- The last piece of a robot arm, to which customers bolt their grippers. All sizes are from its turning axis.
- Behind it: a reducer's output ring, Ø50, standing 4 mm proud of the wrist's Ø93 nose, with eight M3 threads on Ø44, in pairs 15° either side of each quarter. The ring is open inside and packed with grease; an O-ring in its face, 37 x 1 mm, seals against this piece.
- In front, for grippers: four M6 on Ø63 at 45° to the quarters, a Ø20 centring spigot, and dowels of 5 and 6 mm opposite each other on Ø83.
- Light brackets use four M4 on Ø83, at the same angles as the M6.
- Load: 5 kg, centred 100 mm in front. The drives peak at 44 N m in bending and 23 N m in turning.
- Grippers are changed often, by hirers.
- It needs a mark for the axis's zero.
- 600 a year.

A gripper's bolts and the reducer's screws share one disc, so its thickness comes from two sets of holes. I turn it from 6061-T6, Ø94 x 15 mm. The M6 holes go about 13 mm deep and stay blind, so a screw that's too long can't reach the reducer.

A Ø50 recess in the back, 3 mm deep, centres the disc on the output ring. As the ring stands 4 mm proud, 1 mm of air is left to the wrist's nose. Inside the circle of screws the recess's floor has no holes, so the O-ring seals on it and the grease stays in; 6 mm of metal remain there under the gripper's centring bore. Eight M3 screws sit in counterbores 4 mm deep, so the tool face stays flat. The peak of 23 N m asks about 1.05 kN of friction at their circle, and eight screws at some 2.2 kN each give about 2.6 kN.

In front are a Ø20 H7 bore, 6 mm deep, and two reamed holes for the unlike dowels, so a gripper goes on one way round only. A dimple in the edge marks zero. The disc is painted, with its fits masked.

CAD program (FreeCAD, mm):

```python
"""Tool flange."""

import FreeCAD as App
import Part
from FreeCAD import Vector
from math import cos, radians, sin, tan

LEAD = 0.5
PITCH = {3: 0.5, 4: 0.7, 5: 0.8, 6: 1.0, 8: 1.25, 20: 1.5}
CLEAR = {3: 3.4, 4: 4.5, 5: 5.5, 6: 6.6, 8: 9}
COUNTERBORE = {3: 6.5, 4: 8, 5: 10, 8: 14}
DIMPLE = 3
DIMPLE_DEPTH = 2
SIZE_14 = {"spline": 50, "circle": 44}
NOSE_R = 46.5
FLANGE_THICK = 15
TOOL_CIRCLE, TOOL_RIM_CIRCLE, TOOL_PINS = 63, 83, (5, 6)
TOOL_PILOT = (20, 6)  # an H7 bore centres it
Y = Vector(0, 1, 0)
Z = Vector(0, 0, 1)
ORIGIN = Vector(0, 0, 0)


def spots(level, pairs):
    return [Vector(u, v, level) for u, v in pairs]


def circle(d, count, start=0):
    """Points on a bolt circle; count is a number, or the angles themselves."""
    angles = [start + 360 * k / count for k in range(count)] if isinstance(count, int) else count
    return [(d / 2 * cos(radians(a)), d / 2 * sin(radians(a))) for a in angles]


def rod(at, way, d, start, end):
    return Part.makeCylinder(d / 2, end - start, at + way * start, way)


def bore(at, way, d, depth, lead=LEAD):
    """A round seat with a lead-in."""
    mouth = Part.makeCone(d / 2, d / 2 + lead, lead, at - way * lead, way)
    return [rod(at, way, d, -depth, 0), mouth]


def drill_body(at, way, d, depth, point=140):
    tip = d / 2 / tan(radians(point / 2))
    cone = Part.makeCone(0, d / 2, tip, at - way * (depth + tip), way)
    return rod(at, way, d, -depth, 1).fuse(cone)


def holes(points, way, d, depth):
    """Through holes."""
    return [rod(p, way, d, -depth - 0.5, 1) for p in points]


def dimple(at, way, d=DIMPLE, depth=DIMPLE_DEPTH):
    """A blind hole, drilled in the jig."""
    return [drill_body(at, way, d, depth, 118)]


def pin_hole(at, way, d, depth):
    """A blind hole, reamed H7."""
    return [rod(at, way, d, -depth, 1), drill_body(at, way, d - 0.3, depth + 1)]


def head_seats(points, way, d, sunk):
    return [rod(p, way, d, -sunk, 0) for p in points]


def counterbored(points, way, size, sunk, depth):
    return holes(points, way, CLEAR[size], depth) + head_seats(points, way, COUNTERBORE[size], sunk)


def tapped(points, way, size, grip):
    """Holes for screws that reach grip deep."""
    thread = grip + 2 * PITCH[size]
    depth = thread + 2 * PITCH[size]
    solids = []
    for p in points:
        solids += [rod(p, way, size, -thread, 1), drill_body(p, way, size - PITCH[size], depth)]
    return solids


def turned(d, height):
    """A turned blank along z, with both its rims chamfered."""
    blank = Part.makeCylinder(d / 2, height)
    rims = [e for e in blank.Edges if e.BoundBox.ZLength < 0.01]
    return blank.makeChamfer(LEAD, rims)


def spline_bolts(unit):
    """Size 14 has its eight screws in four pairs."""
    pairs = [quarter + side for quarter in (0, 90, 180, 270) for side in (-15, 15)]
    return circle(unit["circle"], pairs)


part = turned(2 * NOSE_R + 1, FLANGE_THICK)
part = part.cut(bore(ORIGIN, -Z, SIZE_14["spline"], 3))
part = part.cut(bore(Z * FLANGE_THICK, Z, *TOOL_PILOT))
part = part.cut(counterbored(spots(FLANGE_THICK, spline_bolts(SIZE_14)), Z, 3, 4, FLANGE_THICK - 3))
part = part.cut(tapped(spots(FLANGE_THICK, circle(TOOL_CIRCLE, 4, 45)), Z, 6, 8))
part = part.cut(tapped(spots(FLANGE_THICK, circle(TOOL_RIM_CIRCLE, 4, 45)), Z, 4, 8))
for d, at in zip(TOOL_PINS, spots(FLANGE_THICK, circle(TOOL_RIM_CIRCLE, 2, 90))):
    part = part.cut(pin_hole(at, Z, d, 9))
part = part.cut(dimple(Vector(0, -NOSE_R - 0.5, 4), -Y))  # J6 zero

result = part.removeSplitter()
Part.show(result)
```
